A warm surface must hang over a sealed sample plate, so that no condensate forms on the film. It has to be evenly warm, at about 100 °C, over the wells' area of 108 x 72 mm.

Positions are from the middle of the lid. The piece sits in a plastic recess centred at (0, -8), which measures 151 x 111 mm at its narrow upper end, and lies against a ledge there. Four M3 studs at (±69, -57) and (±69, 41) pass up through the ledge to nuts.

On top goes an adhesive foil heater of 23 W, 122 x 80 mm, centred at (0, -2). It has two windows of 18 x 9 mm for a cut-out and a sensor, which are bonded straight to the piece. The film is 7 mm below. Steam and ethanol may reach the underside. One per lid, 1,000 lids a year.

The heater has two windows and stops 9 to 21 mm short of the plate's edges, so the plate must carry heat sideways. Aluminium 5052 conducts it nearly three times as well as mild steel, and 2 mm of it also stays flat between the studs.

At 150 x 110 mm, with 1 mm corner radii, it leaves a little under 0.5 mm a side in the recess. That lets it grow when hot, and the joint can be sealed with silicone.

The part is a plain rectangle with four holes, so it is laser-cut and needs no tool. The holes are then drilled in a jig to suit clinched studs, which sit flush and leave a smooth underside to wipe. A black powder coat protects the metal and radiates heat to the film better than bare aluminium.

The model, in CadQuery:

```python
"""Ceiling."""

import cadquery as cq

LINER_Y = -8
CEILING = (150, 110)
CEILING_T = 2
CEILING_STUDS = [(x, LINER_Y + y) for y in (-49, 49) for x in (-69, 69)]

result = (
    cq.Workplane("XY")
    .center(0, LINER_Y)
    .rect(*CEILING)
    .extrude(CEILING_T)
    .edges("|Z")
    .fillet(1)
    .cut(cq.Workplane("XY").pushPoints(CEILING_STUDS).circle(1.5).extrude(CEILING_T))
)
```
